A servo motor's encoder needs a lid that keeps out coolant mist (IP55) and lets one 7 mm cable out sideways, 50,000 a year. Measure from a plane 0.8 mm behind the rim of the motor's bracket, which is 59.4 mm square with relieved corners: a 2 mm gasket on the rim is to be squeezed to 1.6 mm, four M3 × 45 screws with 1.3 mm of washers enter the bracket's 5.2 mm threads, with 3 mm of room beyond them, at radius 30, 60° either side of the cable axis, and four sunk screw heads at 30° either side must be sealed off. Inside, a 43 mm board and its socket reach 27.3 mm; the cable leaves at 29 mm in a rubber bush 9 mm across, 6.8 mm in the bore and 15 mm long, starting 23.6 mm from the axis, under a clamp that seats at 33 mm with two 2.2 × 9.5 tapping screws, 33.5 mm out and ±7.5 mm across. The lid may reach 54 mm back, 35 mm sideways and 50 mm on the cable side.

The lid is mostly thin wall with exact seats, which suits injection moulding. PBT-GF30 resists coolant and takes tapping screws.

- Walls are 2 mm and the crowned back 2.6 mm, but 1.7 mm in the two lower wings between the screws. The outside narrows by 0.5 mm a side, so it leaves the mould.
- The back lies at 38.5 mm, above the board's socket and the cable's slack.
- Stops 5.6 mm across round the screws touch the bracket and fix the gasket's gap at 1.6 mm, if the screws are turned to no more than 0.3 N m. That gives about 500 N, or 38 MPa on a stop's 13 mm²; a screw turned to its yield, at about 1.7 kN, would crush the plastic.
- A lip stands 1 mm out and reaches over the gasket and the bracket's edge, so a jet does not hit the seal directly.
- Ribs press the gasket round the four sunk heads.
- The cable boss, 24 mm wide, ends 39 mm from the axis. Its U is open to the back, and at its inner end a closed 8.7 mm seat squeezes the bush's wall by 23%.
- One slide forms the boss.
- A solid boss would be 7.4 mm thick beside the U, against 2 mm walls, and would sink and hold voids where the clamp's screws bite. So each screw hole has a slot on its inner and outer side, 1.3 mm wide, 3.6 mm long across the boss and 9 mm deep from the clamp's seat, which leaves the mould to the back, as the screw holes do. The two slots stand 4.4 mm apart, twice the screw's diameter, so the thread keeps enough wall.
- The boss's underside starts at 22 mm and ends at 22.5 mm, which leaves about 2 mm under the U; a start at 19 mm would leave up to 5 mm. The thickest places left, beside the screw holes and under the U's flanks, are about 4 mm and can still sink a little.

CAD program (FreeCAD, mm):

```python
"""Encoder cover."""

import math
import FreeCAD as App
import Part
from FreeCAD import Vector

DRAFT = 1  # degrees, on the clamp's recess and the inner walls; half of it along the U and in the boss's slots
M3_CLEAR = 3.4
TAPPING_PILOT = 1.9
TAPPING_PILOT_L = 9.5
FRAME = 60
MOUNT_PCD = 70
RELIEF = 4.8  # from a mounting hole's axis to the flanks of its corner relief
RELIEF_R, COVER_RELIEF_R = 4, 2.5
LEDGE_LEAN, WALL_LEAN = 5, 22  # the two flanks of a relief
EDGE_R = 0.6
SCREW_PCD = 60
FRAME_SCREW_ANGLES = (30, 150, 210, 330)
COVER_SCREW_ANGLES = (60, 120, 240, 300)
BRACKET_INSET = 0.3
HEAD_BORE_D = 5.8
GASKET_GAP = 1.6
GASKET_SEAT = 0.8
HEAD_CELL_D = 8.6  # ribs that press the gasket round the frame screws' heads
COVER_H, COVER_WALL, COVER_TAPER, COVER_BACK = 38.5, 2, 0.5, 2.6
LIP_OUT, LIP_H, LIP_SLOPE, LIP_PLAY = 1, 1.5, 1, 0.2
CROWN_R = 300
BAND_MID, BAND_END, WING_STEP = 21, 19.2, 0.9  # half widths of the raised band across the back
WING_ROOT, WING_TIP = 12.5, 8.2  # half widths of the wings between the screws
SEAT_H, PAD_D, PAD_H = 35, 6.4, 0.6
PILLAR_D, STOP_D, PILLAR_HOLE = 7.2, 5.6, 4.1
NOSE_X, NOSE_W, NOSE_FRONT, NOSE_SLOPE, NOSE_BACK, NOSE_STEP = 39, 24, 22, 0.5, 33, 0.3  # the cable boss
NOSE_SLOT_AT, NOSE_SLOT_Y, NOSE_SLOT_W, NOSE_SLOT_L, NOSE_SLOT_H = 2.85, 8.3, 1.3, 3.6, 9  # inward and outward of the clamp's screws, against sinks and voids
CABLE_H = 29
CABLE_HOLE = 7.2
CLAMP_X = 26.5
CLAMP_PLAY = 0.1
CLAMP_SCREW_X = 33.5
CLAMP_SCREW_Y = 7.5
CABLE_WAY_W = 9.2
BUSH_X, BUSH_SEAT_D, BUSH_STOP_T = 23.6, 8.7, 1.2  # the seat squeezes its wall 23%
CABLE_WAY_X = CLAMP_X - CLAMP_PLAY


def tan(degrees):
    return math.tan(math.radians(degrees))


def polar(radius, degrees, across=0):
    """The point at a radius and an angle, moved across by so much."""
    c, s = math.cos(math.radians(degrees)), math.sin(math.radians(degrees))
    return (radius * c - across * s, radius * s + across * c)


MOUNT = polar(MOUNT_PCD / 2, 45)[0]
FRAME_SCREWS = [polar(SCREW_PCD / 2, a) for a in FRAME_SCREW_ANGLES]
COVER_SCREWS = [polar(SCREW_PCD / 2, a) for a in COVER_SCREW_ANGLES]
CLAMP_SCREWS = [(CLAMP_SCREW_X, side * CLAMP_SCREW_Y) for side in (1, -1)]


def rounded(corners):
    """A polygon from corners (x, y) or (x, y, radius)."""
    points = [Vector(c[0], c[1], 0) for c in corners]
    bends = []
    for i, corner in enumerate(corners):
        point = points[i]
        radius = corner[2] if len(corner) > 2 else 0
        before = (points[i - 1] - point).normalize()
        after = (points[(i + 1) % len(points)] - point).normalize()
        half = before.getAngle(after) / 2
        reach = radius / math.tan(half)
        middle = point + (before + after).normalize() * (radius / math.sin(half) - radius)
        bends.append((radius, point + before * reach, middle, point + after * reach))
    edges = []
    for i, (radius, start, middle, end) in enumerate(bends):
        if radius:
            edges.append(Part.Arc(start, middle, end).toShape())
        edges.append(Part.LineSegment(end, bends[(i + 1) % len(bends)][1]).toShape())
    return Part.Face(Part.Wire(edges))


def polygon(points):
    """A flat face from its corners in space."""
    return Part.Face(Part.makePolygon(points + points[:1]))


def disc(radius, centre):
    """A round face whose outline starts on the side away from the cover's axis."""
    x, y = centre
    circle = Part.makeCircle(radius, Vector(x, y, 0))
    circle.rotate(Vector(x, y, 0), Vector(0, 0, 1), math.degrees(math.atan2(y, x)))
    return Part.Face(Part.Wire([circle]))


def loft(sections):
    return Part.makeLoft([s.OuterWire for s in sections], True, True)


def four_ways(shape):
    """The shape and its mirror images in the other three quarters."""
    pair = [shape, shape.mirror(Vector(0, 0, 0), Vector(0, 1, 0))]
    return pair + [s.mirror(Vector(0, 0, 0), Vector(1, 0, 0)) for s in pair]


def drafted(low, high, z, height, draft, radius=0):
    """A block on the rectangle from low to high, which widens by the draft away from z."""
    sections = []
    for level, grow in ((z, 0), (z + height, abs(height) * tan(draft))):
        x0, y0, x1, y1 = low[0] - grow, low[1] - grow, high[0] + grow, high[1] + grow
        r = radius + grow if radius else 0
        section = rounded([(x0, y0, r), (x1, y0, r), (x1, y1, r), (x0, y1, r)])
        sections.append(section.translated(Vector(0, 0, level)))
    return loft(sections)


def outline(inset=0.0, z=0.0, edge=EDGE_R, hollow=RELIEF_R):
    """The motor's section: a square whose corners are relieved for the mounting screws."""
    side, reach = FRAME / 2 - inset, RELIEF + inset
    ledge, wall = polar(1, 90 - LEDGE_LEAN), polar(1, WALL_LEAN)
    out, cross = side - MOUNT, wall[0] * ledge[1] - wall[1] * ledge[0]
    quarter = [
        (side, MOUNT - (reach + out * ledge[0]) / ledge[1], edge),
        (MOUNT - reach * (ledge[1] - wall[1]) / cross, MOUNT - reach * (wall[0] - ledge[0]) / cross, hollow + inset),
        (MOUNT - (reach + out * wall[1]) / wall[0], side, edge),
    ]
    half = quarter + [(-x, y, r) for x, y, r in reversed(quarter)]
    return rounded(half + [(-x, -y, r) for x, y, r in half]).translated(Vector(0, 0, z))


def crown(drop=0.0):
    """All that lies under the cover's crowned back, lowered by drop."""
    radius, centre = CROWN_R - drop, COVER_H - CROWN_R
    shoulder = centre + math.sqrt(radius ** 2 - FRAME ** 2)
    left, right = Vector(-FRAME, -FRAME, shoulder), Vector(FRAME, -FRAME, shoulder)
    back = Part.Arc(left, Vector(0, -FRAME, centre + radius), right).toShape()
    rest = Part.makePolygon([right, Vector(FRAME, -FRAME, -FRAME), Vector(-FRAME, -FRAME, -FRAME), left])
    return Part.Face(Part.Wire([back] + rest.Edges)).extrude(Vector(0, 2 * FRAME, 0))


def cover_room(inset, z):
    """The cover's inside, between the screw pillars and the ribs."""
    wall = outline(COVER_WALL + inset, hollow=COVER_RELIEF_R)
    pillars = [disc(PILLAR_D / 2 + inset, p) for p in COVER_SCREWS]
    ribs = [disc(HEAD_CELL_D / 2 + inset, p) for p in FRAME_SCREWS]
    return wall.cut(pillars).cut(ribs).Faces[0].translated(Vector(0, 0, z))


def head_cell(inset, z):
    """The corner of the room that a rib shuts off over the first frame screw."""
    wall = outline(COVER_WALL + inset, hollow=COVER_RELIEF_R)
    cell = disc(HEAD_BORE_D / 2 - inset, FRAME_SCREWS[0]).common(wall)
    return cell.Faces[0].translated(Vector(0, 0, z))


def screw_corners(grow, z):
    """The four places where the back is lowered for the screws."""
    flank = (WING_ROOT - WING_TIP) / (FRAME / 2 - BAND_MID)
    corner = rounded([(WING_ROOT - grow, BAND_MID - 0.3 - grow, 2 + grow), (FRAME, BAND_END - 3 - grow), (FRAME, MOUNT + 10), (WING_ROOT - grow - flank * (MOUNT + 10 - BAND_MID), MOUNT + 10)])
    return four_ways(corner.translated(Vector(0, 0, z)).extrude(Vector(0, 0, COVER_H)))


def waisted(waist, ends, z0, z1, middle):
    """A hole that two tapered pins form, meeting at middle."""
    section = polygon([Vector(r, 0, z) for r, z in ((0, z0), (ends, z0), (waist, middle), (ends, z1), (0, z1))])
    return section.revolve(Vector(0, 0, 0), Vector(0, 0, 1), 360)


def cable_way():
    """The flanks of a U for the bush, which is open to the back."""
    half = CABLE_WAY_W / 2
    way = polygon([Vector(CABLE_WAY_X, y, CABLE_H + z) for y, z in ((-half, 0), (half, 0), (half + 0.2, 12), (-half - 0.2, 12))])
    return way.extrude(Vector(NOSE_X, 0, 0))


def bush_seat():
    """The bottom of the U, the closed seat at its end with a lead-in."""
    mouth, seat, hole, inside, outside = CABLE_WAY_W / 2, BUSH_SEAT_D / 2, CABLE_HOLE / 2, BUSH_X - 2 * BUSH_STOP_T, NOSE_X + 1
    corners = [(inside, 0), (inside, hole), (BUSH_X, hole), (BUSH_X, seat), (CABLE_WAY_X - 0.8, seat), (CABLE_WAY_X, mouth), (outside, mouth + (outside - CABLE_WAY_X) * tan(DRAFT / 2)), (outside, 0)]
    section = polygon([Vector(x, 0, CABLE_H + r) for x, r in corners])
    return section.revolve(Vector(0, 0, CABLE_H), Vector(1, 0, 0), 360)


def cover_hollow():
    cell = loft([head_cell(0, 0), head_cell(COVER_TAPER, COVER_H)])
    room = loft([cover_room(0, 0), cover_room(COVER_TAPER, COVER_H)])
    hollow = room.multiFuse(four_ways(cell))
    hollow = hollow.common(crown(COVER_BACK))
    hollow = hollow.cut(screw_corners(COVER_WALL, SEAT_H - COVER_WALL))
    # walls under the clamp's seat and round the bush's seat
    for x, wide, floor in ((CABLE_WAY_X - COVER_WALL, NOSE_W, NOSE_BACK), (BUSH_X - BUSH_STOP_T, CABLE_WAY_W, CABLE_H - CABLE_WAY_W / 2)):
        half = wide / 2 + COVER_WALL
        hollow = hollow.cut(drafted((x, -half), (x + NOSE_W, half), floor - COVER_WALL, COVER_H, DRAFT))
    return hollow


root = FRAME / 2 - 1
# the walls run on past the back, which the crown then trims
cover = loft([outline(0, 0, 1, COVER_RELIEF_R), outline(2 * COVER_TAPER, 2 * COVER_H, 1, COVER_RELIEF_R)])
cover = cover.common(crown())
back = max(cover.Faces, key=lambda f: f.CenterOfMass.z)
cover = cover.makeFillet(EDGE_R, back.Edges)

# the wings lie a step under the band across the back
ends = [(Vector(-FRAME / 2, s * BAND_END, SEAT_H), Vector(0, s * BAND_MID, SEAT_H), Vector(FRAME / 2, s * BAND_END, SEAT_H)) for s in (1, -1)]
band = Part.Face(Part.Wire([
    Part.Arc(*ends[0]).toShape(),
    Part.LineSegment(ends[0][2], ends[1][2]).toShape(),
    Part.Arc(ends[1][2], ends[1][1], ends[1][0]).toShape(),
    Part.LineSegment(ends[1][0], ends[0][0]).toShape(),
])).extrude(Vector(0, 0, COVER_H))
wings = Part.makeBox(2 * FRAME, 2 * FRAME, COVER_H, Vector(-FRAME, -FRAME, SEAT_H))
wings = wings.cut(band).cut(crown(WING_STEP))
cover = cover.cut(wings)
cover = cover.cut(screw_corners(0, SEAT_H))
cover = cover.multiFuse([Part.makeCylinder(PAD_D / 2, PAD_H, Vector(x, y, SEAT_H)) for x, y in COVER_SCREWS])

# the lip, which reaches over the gasket and the bracket's edge
lip = loft([outline(inset, z, 1.2, COVER_RELIEF_R) for inset, z in ((-LIP_OUT, -LIP_H), (0.05 - LIP_OUT, LIP_H - 0.5), (0.3, LIP_H + LIP_SLOPE))])
cover = cover.fuse(lip)
cover = cover.cut(outline(BRACKET_INSET - LIP_PLAY, GASKET_SEAT).extrude(Vector(0, 0, -LIP_H - GASKET_SEAT)))

# the cable boss
sections = []
for x, w, z in ((root, NOSE_W / 2 + 0.6, NOSE_FRONT), (NOSE_X, NOSE_W / 2, NOSE_FRONT + NOSE_SLOPE)):
    section = rounded([(-w, z, 1), (w, z, 1), (w, NOSE_BACK), (-w, NOSE_BACK)])
    section.Placement = App.Placement(Vector(x, 0, 0), App.Rotation(Vector(1, 1, 1), 120))
    sections.append(section)
nose = loft(sections)
rim = [e for e in nose.Edges if e.CenterOfMass.x > NOSE_X - 0.01 and e.CenterOfMass.z < NOSE_BACK - 1]
cover = cover.fuse(nose.makeFillet(0.7, rim))
cover = cover.cut(Part.makeBox(1, 2 * NOSE_W, COVER_H, Vector(NOSE_X - NOSE_STEP, -NOSE_W, CABLE_H)))
half = NOSE_W / 2 + CLAMP_PLAY
cover = cover.cut(drafted((CLAMP_X - CLAMP_PLAY, -half), (FRAME, half), NOSE_BACK, COVER_H, DRAFT, 0.6))
cover = cover.cut(cover_hollow())
cover = cover.cut(cable_way())
cover = cover.cut(bush_seat())

# slots that thin the boss beside the clamp's screws
for x in (CLAMP_SCREW_X - NOSE_SLOT_AT, CLAMP_SCREW_X + NOSE_SLOT_AT):
    for y in (-NOSE_SLOT_Y, NOSE_SLOT_Y):
        low = (x - NOSE_SLOT_W / 2, y - NOSE_SLOT_L / 2)
        high = (x + NOSE_SLOT_W / 2, y + NOSE_SLOT_L / 2)
        cover = cover.cut(drafted(low, high, NOSE_BACK, -NOSE_SLOT_H, -DRAFT / 2))
for x, y in CLAMP_SCREWS:
    cover = cover.cut(Part.makeCone(TAPPING_PILOT / 2 - 0.05, TAPPING_PILOT / 2 + 0.05, TAPPING_PILOT_L, Vector(x, y, NOSE_BACK - TAPPING_PILOT_L)))

# stops that limit the gasket's squeeze, and the screw holes through them
cover = cover.multiFuse([Part.makeCylinder(STOP_D / 2, GASKET_GAP, Vector(x, y, GASKET_SEAT - GASKET_GAP)) for x, y in COVER_SCREWS])
screw_hole = waisted(M3_CLEAR / 2, PILLAR_HOLE / 2 - 0.15, GASKET_SEAT - GASKET_GAP, SEAT_H + PAD_H, SEAT_H / 2)
cover = cover.cut([screw_hole.translated(Vector(x, y, 0)) for x, y in COVER_SCREWS])

result = cover.removeSplitter()
Part.show(result)
```
